- Purpose: a small shelf on the bridge across a stacker's mast. A warning beacon hangs from it, and a cover band is fixed to it.
- Datum: the middle of the bridge's front face, at the bridge's lower edge.
- The beacon weighs 70 g, is 54 mm across and hangs below. It has an M16 × 1.5 stud, 20 mm long, with an 8 mm lock nut.
- The band, thin sheet, wraps round the front and ends 6 mm below the datum. Inside it is 306.2 mm wide and 58.1 deep from the bridge's face, with 48.1 mm corners. Two M4 screws come through its front at ±80 mm, 4.8 mm above the datum.
- Loads are only shocks from floor joints.
- Indoors; 200 a year.

The band gives the outline: 306.2 × 58.1 mm with 48.1 mm front corners, so the plate backs the band all round and keeps its shape. I laser-cut it from S355, which welds straight to the steel bridge.

The band's screws set the thickness. They go into the plate's front edge, and 9.53 mm leaves 2.8 mm of steel above and below an M4 thread. The threads are 8 mm deep and drilled deeper, so the tap has room to run out.

The beacon's hole is on the centreline, 29 mm out. That is the middle of the depth, and it leaves 2 mm between the beacon and the band's lower edge. The hole is tapped M16 × 1.5, six turns, so the beacon can be screwed in and turned before the nut locks it. Plate and nut together take 17.5 mm of the 20 mm stud.

The part in CadQuery (millimetres):

```python
"""Beacon plate. The brief's datum is at x = -290, y = 0, z = 0; the plate stands out from the bridge toward -x, and z runs up."""

import math
import cadquery as cq

T2 = 1.9
T10 = 9.53
PITCH = 0.7  # ISO metric coarse, M4
SIDES = (-1, 1)
BRIDGE_X = -290
BAND_X = -350
BAND_HALF = 155
BAND_R = 50
BAND_SCREW = 80
BEACON_X = -319


def blind_thread(mouth, d, drill, depth):
    """Cutter for a blind tapped hole toward +x, drilled three pitches deeper."""
    core, deep = drill / 2, depth + 3 * PITCH
    tip = deep + core / math.tan(math.radians(59))
    return (
        cq.Workplane("XY", origin=mouth)
        .polyline([(0, 0), (0, d / 2), (depth, d / 2), (depth, core), (deep, core), (tip, 0)])
        .close()
        .revolve(360, (0, 0), (1, 0))
    )


plate = (
    cq.Workplane("XY", origin=(BAND_X + T2, 0, 0))
    .box(BRIDGE_X - BAND_X - T2, 2 * (BAND_HALF - T2), T10, centered=(False, True, False))
    .edges("|Z and <X")
    .fillet(BAND_R - T2)
    .faces(">Z")
    .workplane(origin=(BEACON_X, 0, T10))
    .hole(16)  # M16 x 1.5
)

for s in SIDES:
    plate = plate.cut(blind_thread((BAND_X + T2, s * BAND_SCREW, T10 / 2), 4, 3.3, 8))

result = plate
```
